When a tiller is unhitched, its front rests on a leg that slides up and down. Please design the guide for this leg. The leg is a 30 mm square tube with 6 mm corner radii, and a 10 mm pin through guide and leg locks it. The guide is fixed for good to a flat 8 mm plate beside it. The pin enters square to that plate, through a hole in it, and a wire clip hooks over the pin's tip, so the guide may stand out at most 52 mm from the plate. With the leg raised, its foot comes up to 62 mm below the pin. The machine may be set down on the leg with its full 2.6 kN. Mud gets in. One per machine, 400 a year.

Stock square tube is already a guide. A 40 mm tube with a 4 mm wall is 32 mm inside, which leaves 1 mm round the leg, so that it still slides when muddy. Its flat side lies on the plate and takes the weld. It stands out 40 mm of the 52 allowed.

I cut it 76 mm long. The 2 mm of total play then lets a leg that runs right through it tilt by 1.5 degrees; a shorter piece would let it rattle more. Half of that length is 38 mm, so the raised foot stays 24 mm below it.

A 10.5 mm hole is drilled through both walls at mid-length for the pin. Under 2.6 kN the pin presses on the two walls with 2,600 / (2 × 4 × 10) = 33 MPa, light work for S235. Sawing and one drilling make the part.

The model, in CadQuery:

```python
"""Stand sleeve."""

import cadquery as cq

SLEEVE = 40
SLEEVE_WALL = 4
SLEEVE_L = 76
LOCK_HOLE = 10.5

size = SLEEVE
wall = SLEEVE_WALL

bore = (
    cq.Workplane("XY")
    .box(size - 2 * wall, size - 2 * wall, SLEEVE_L)
    .edges("|Z")
    .fillet(wall)
)

lock_hole = cq.Workplane("YZ").circle(LOCK_HOLE / 2).extrude(50, both=True)

result = (
    cq.Workplane("XY")
    .box(size, size, SLEEVE_L)
    .edges("|Z")
    .fillet(2 * wall)
    .cut(bore)
    .cut(lock_hole)
)
```
